The front half of a robot vacuum's top needs a cover that hides the deck and comes off by hand for service. In millimetres from the floor under the robot's centre, x forward, its visible surface is an arc of radius 1,450 that peaks 90 high at x −70. The lid behind it ends at x −0.4. The bumper's rim, at radius 159.5, moves back 3 in a collision. A turret neck of radius 19.1 at (17, 0) and a lobe of radius 19.4 at (−15, 0) stand up through it; the turret's wider cap is pulled off first. The deck, 3 thick, lies 6.5 under the surface or at 78, whichever is lower. It may be pierced, raised or thickened downward to suit, with room down to 17 under the surface at x 22, y ±70 and at x 118, y ±58. It bears only a hand's push; 50,000 a year.

The bumper's 3 mm stroke sets the edge: at radius 155.5 it leaves a groove of 4, and 1 when the bumper is pushed in. The neck and the lobe get 0.4 to 0.5 all round. At 50,000 a year a crowned white cover is an ABS moulding. The skin is 2.4 thick. A lip 2 wide runs round the outside, and ribs 1.4 thick and 2 deep, in rings and spokes, stiffen it against a hand without reaching the deck.

Seven pegs of 3 mm locate it, so the hooks only have to hold. The deck must rise to the skin in a boss round each peg, which also takes a hand's push: the pegs at x 14 and 20 would otherwise end about 2 above it. Four hooks, 8 wide and 1.2 thick, stand where there is depth for them. They catch 10.2 below the skin. That is 0.5 below the deck's underside at x 22 and 3.1 at x 118, so the deck needs a ledge down to there behind each hook. They spring about 0.65 to pass the ledge's edge: 1.5 × 1.2 × 0.65/10.2² = 1.1 per cent strain, which ABS bears repeatedly if the root is rounded. Sharp corners at the skin can double that strain and start a crack, so coves of 0.6, half the hook's thickness, round each root in front and behind. Counted from the coves' feet a hook is 9.6 long, and its strain is still under 1.3 per cent. Their barbs slope on both sides, so a firm pull frees the panel without a tool. The model holds only the panel: the deck's bosses and ledges are still to be drawn.

The part in CadQuery (millimetres):

```python
"""Front panel."""

import math
import cadquery as cq

RIB = 1.4
DRAFT = 0.7
CROWN_R, CROWN_X, CROWN_Z = 1450, -70, 90  # the top is an arc that falls toward the nose
PANEL_R, PANEL, PANEL_EDGE, PANEL_LIP = 155.5, 2.4, 3.9, 2
PANEL_SEAM = 0.8
TURRET_X = 17
NECK_R = 19
CAP_Z = 119
LOBE_X = -15
LOBE_R = 19.3
TURRET_GAP = 0.5
HOOKS, HOOK, HOOK_L, HOOK_BARB = ((22, 70), (22, -70), (118, 58), (118, -58)), (1.2, 8), 10.2, 0.7
HOOK_COVE = HOOK[0] / 2  # radius at the hooks' roots
PANEL_PEGS, PANEL_PEG = ((14, 44), (14, -44), (20, 130), (20, -130), (104, 98), (104, -98), (140, 0)), 3
TOP_RIBS = (56, 84, 112)
TOP_RIB_START = 34
FAR = 200


def crown(x):
    return CROWN_Z - CROWN_R + math.sqrt(CROWN_R**2 - (x - CROWN_X) ** 2)


def hook_catch(x):
    return crown(x) - PANEL - HOOK_L


def under_crown(drop):
    """All that lies below the top's arc, lowered by drop."""
    start, middle, end = [(x, crown(x) - drop) for x in (-FAR, 0, FAR)]
    return (
        cq.Workplane("XZ")
        .moveTo(*start)
        .threePointArc(middle, end)
        .lineTo(FAR, 0)
        .lineTo(-FAR, 0)
        .close()
        .extrude(FAR, both=True)
    )


def top_disc():
    """The crowned top with its lip, before it is parted into lid and front panel."""
    base = cq.Workplane("XY", origin=(0, 0, 60))
    room = base.circle(PANEL_R - PANEL_LIP).extrude(CROWN_Z - 60).intersect(under_crown(PANEL))
    return (
        base.circle(PANEL_R)
        .extrude(CROWN_Z + 5 - 60)
        .intersect(under_crown(0))
        .faces(">Z")
        .edges()
        .fillet(1)
        .cut(under_crown(PANEL_EDGE))
        .cut(room)
    )


def top_ribs():
    """Rings and spokes under the front half of the top"""
    inner, outer = TOP_RIBS[0], TOP_RIBS[-1]
    ribs = (
        cq.Workplane("XY")
        .polarArray((inner + outer) / 2, -45, 90, 4)
        .rect(outer - inner, RIB)
        .extrude(CROWN_Z)
    )
    for r in TOP_RIBS:
        ribs = ribs.union(cq.Workplane("XY").circle(r + RIB / 2).circle(r - RIB / 2).extrude(CROWN_Z))
    front = (
        cq.Workplane("XY")
        .box(FAR, 2 * FAR, CROWN_Z, centered=(False, True, False))
        .translate((TOP_RIB_START, 0, 0))
    )
    return ribs.intersect(front).intersect(under_crown(PANEL - 0.5)).cut(under_crown(PANEL + 2))


thick, wide = HOOK
rear = (
    cq.Workplane("XY")
    .box(2 * FAR, 2 * FAR, CAP_Z, centered=(False, True, False))
    .translate((PANEL_SEAM / 2 - 2 * FAR, 0, 0))
)
part = (
    top_disc()
    .cut(rear)
    .cut(cq.Workplane("XY").moveTo(TURRET_X, 0).circle(NECK_R + TURRET_GAP).extrude(CAP_Z))
    .cut(cq.Workplane("XY").moveTo(LOBE_X, 0).circle(LOBE_R + TURRET_GAP).extrude(CAP_Z))
    .union(top_ribs())
)

# Snap hooks, ramped both ways so that the panel can be prised off, and locating pegs
for x, y in HOOKS:
    root, catch = crown(x) - PANEL + 0.4, hook_catch(x)
    hook = (
        cq.Workplane("XY", origin=(x + thick / 2, y, root))
        .rect(thick, wide)
        .extrude(catch - 3 - root, taper=DRAFT)
    )
    side = cq.Workplane("XZ", origin=(0, y, 0))
    # Coves in front of its root and behind, where it bends; they run 0.03 into hook and skin
    coves = [(at, crown(at) - PANEL - HOOK_COVE + 0.03) for at in (x - HOOK_COVE + 0.03, x + thick + HOOK_COVE - 0.03)]
    foot = (
        side.polyline([*coves, (coves[1][0], root), (coves[0][0], root)])
        .close()
        .extrude(wide / 2, both=True)
        .cut(side.pushPoints(coves).circle(HOOK_COVE).extrude(wide, both=True))
    )
    barb = (
        side.polyline([
            (x + 0.3, catch + 0.3),
            (x - HOOK_BARB, catch - HOOK_BARB),
            (x - HOOK_BARB, catch - 1),
            (x + 0.3, catch - 3),
        ])
        .close()
        .extrude(wide / 2 - 0.3, both=True)
    )
    part = part.union(hook).union(foot).union(barb)

for x, y in PANEL_PEGS:
    peg = (
        cq.Workplane("XY", origin=(x, y, crown(x) - PANEL + 0.4))
        .circle(PANEL_PEG / 2)
        .extrude(-5.4, taper=DRAFT)
    )
    part = part.union(peg)

result = part
```
